A 7 mm harness passes through the middle of a robot joint, inside a motor shaft that turns at 3,000 rpm. This part shields it and carries the output's rotation to a sensor at the rear. Heights run from the front shoulder in the output ring.

- Output ring: 11 mm bore from 0 to 4.25 mm. In front of it is a 16 mm recess, free for 0.9 mm.
- Motor shaft: 12 mm bore, from 20.9 to 53.7 mm. A lip seal in its rear end, for a 10 mm tube, runs on this part over the last 3 mm.
- Sensor hub: slides on from behind with a 10 mm bore, stops on this part's end at 60.1 mm, and is clocked by an M2 set screw at 58.8 mm.
- It turns at up to 30 rpm with only seal drag as load.
- Grease lies outside it.
- Quantity: 2,000 a year.

Between a 7 mm harness and a 12 mm shaft bore there is little room. The tube is 8 mm inside and 9.98 mm outside, which leaves a 1 mm wall and 1 mm of air to the fast shaft.

It is 7075-T6, turned from drawn tube against a centre. The seal's lip slides at about π × 0.01 × 50 = 1.6 m/s, so the surface is hard anodised.

The front seat is 11.04 mm, a 0.04 mm press in the output ring. A 14 mm collar, 0.8 mm thick, stops it at the shoulder and so fixes the height of the rear end, where the sensor hub rests. Behind the seat the tube tapers to its running diameter.

A flat 0.2 mm deep covers the last 3 mm. The set screw clocks the hub there and needs little force on the thin wall.

The part in CadQuery (millimetres):

```python
"""Cable tube. The front shoulder in the output ring, where the brief's heights start, is at z = 5.9; z points to the rear."""

import cadquery as cq

SEAM, LEAD = 0.15, 0.3  # edge breaks at seams, lead-ins at fits
PLAY = 0.02
TUBE_GRIP = 0.04
BORE_D = 8
CUP_Z = 10.3
SHIM_T = 0.15
CUP_SEAT_Z = CUP_Z - SHIM_T
TUBE_BEARING = (10, 15, 4)  # 6700, on the sensor hub's journal, which is as thick as this tube
TUBE_D, TUBE_SEAT_D, TUBE_COLLAR_D, TUBE_COLLAR, TUBE_TOP = TUBE_BEARING[0] - PLAY, 11, 14, (5.1, 5.9), 66
FLAT_R, FLAT_Z = TUBE_D / 2 - 0.2, 63  # for the sensor hub's set screw


def cable_tube():
    seat, tube = (TUBE_SEAT_D + TUBE_GRIP) / 2, TUBE_D / 2
    inner, outer = cq.selectors.RadiusNthSelector(0), cq.selectors.RadiusNthSelector(1)
    return (
        cq.Workplane("XZ")
        .polyline([
            (BORE_D / 2, TUBE_COLLAR[0]), (TUBE_COLLAR_D / 2, TUBE_COLLAR[0]), (TUBE_COLLAR_D / 2, TUBE_COLLAR[1]), (seat, TUBE_COLLAR[1]),
            (seat, CUP_SEAT_Z), (tube, CUP_SEAT_Z + 2), (tube, TUBE_TOP), (BORE_D / 2, TUBE_TOP)])
        .close()
        .revolve(360, (0, 0, 0), (0, 1, 0))
        .faces("<Z").edges(inner).chamfer(LEAD)
        .faces("<Z").edges(outer).chamfer(SEAM)
        .faces(">Z").edges(outer).chamfer(LEAD)
        .faces(">Z").edges(inner).chamfer(SEAM)
    )


flat = cq.Workplane("XY", origin=(FLAT_R, 0, FLAT_Z)).box(1, TUBE_D, TUBE_TOP - FLAT_Z, centered=(False, True, False))

result = cable_tube().cut(flat)
```
